The rear ball bearing of a servo motor must slide along its seat as the shaft warms, yet have hardly any play. The bracket around it is aluminium, so give the bearing a seat of its own.

Datum: the front face of the bracket's boss, depth measured rearward. The boss has a 46 mm JS7 bore, 15 mm deep. The bearing's outer ring is 42 mm across and sits 1 to 13 mm deep; a wave washer, 41.6 mm across, fills the rest and pushes forward with 75 N. The bearing arrives on the shaft, from the front.

In front of the boss, from 3.6 to 5.2 mm, is a circuit board with a 49 mm hole. Loose power leads lie behind it and must not get at the shaft.

The bearing carries 441 N. Temperatures run from 20 to 85 °C. Build rate: 30,000 a year.

In bare aluminium the seat would open by 42 × 0.0000115 × 65 K = 0.03 mm when hot. A steel sleeve grows with the bearing and only springs open a little as the bracket's grip eases, so 0.01 mm of play becomes about 0.025 mm, not 0.04 mm. I turn it from C45 tube, bore and outside in one chucking so that they run true, and hone the bore to 42.01 mm once the sleeve is pressed in.

The outside is 46.08 mm. Of that 0.08 mm of grip the warm bracket takes back about 0.034 mm, so the sleeve stays fast. The wall is 2 mm, and a chamfer on the rear end leads it into the bracket.

It is 21 mm long: 15 mm in the boss and 6 mm standing out. That front part passes through the board's hole and ends 0.8 mm beyond it, which closes the way from the leads to the shaft. There the bore is 43 mm and then tapers to the seat, so the bearing finds its way in when the bracket is closed blind.

The model, in CadQuery:

```python
"""Bearing sleeve. Drawn with the bore to which it is honed once it is pressed in.

Z runs rearward along the axis; the front face of the bracket's boss is at z = 78.5.
"""

import cadquery as cq

LEAD = 0.5  # lead-in chamfer of bores and spigots
REAR_WALL = 93.5
REAR_BOSS_FROM = 78.5
REAR_BEARING = (20, 42, 12)
SLEEVE_D, SLEEVE_TIGHT, SLEEVE_FROM, SLEEVE_PLAY, SLEEVE_MOUTH = 46, 0.08, 72.5, 0.01, 43  # steel seat of the rear bearing, H6 at 20 °C; it reaches through the connection board


def section(*corners):
    """A half section to revolve about Z, from corners (diameter, z)."""
    return cq.Workplane("XZ").polyline([(d / 2, z) for d, z in corners]).close()


def sleeve_bore():
    """The sleeve's bore from its mouth, as (diameter, z)."""
    seat = REAR_BEARING[1] + SLEEVE_PLAY
    return [(SLEEVE_MOUTH + 2 * LEAD, SLEEVE_FROM), (SLEEVE_MOUTH, SLEEVE_FROM + LEAD), (SLEEVE_MOUTH, REAR_BOSS_FROM - 2), (seat, REAR_BOSS_FROM), (seat, REAR_WALL)]


outside = SLEEVE_D + SLEEVE_TIGHT
sleeve = section(
    *sleeve_bore(), (outside - 2 * LEAD, REAR_WALL), (outside, REAR_WALL - 2 * LEAD), (outside, SLEEVE_FROM)
).revolve(360, (0, 0, 0), (0, 1, 0))

result = sleeve
```
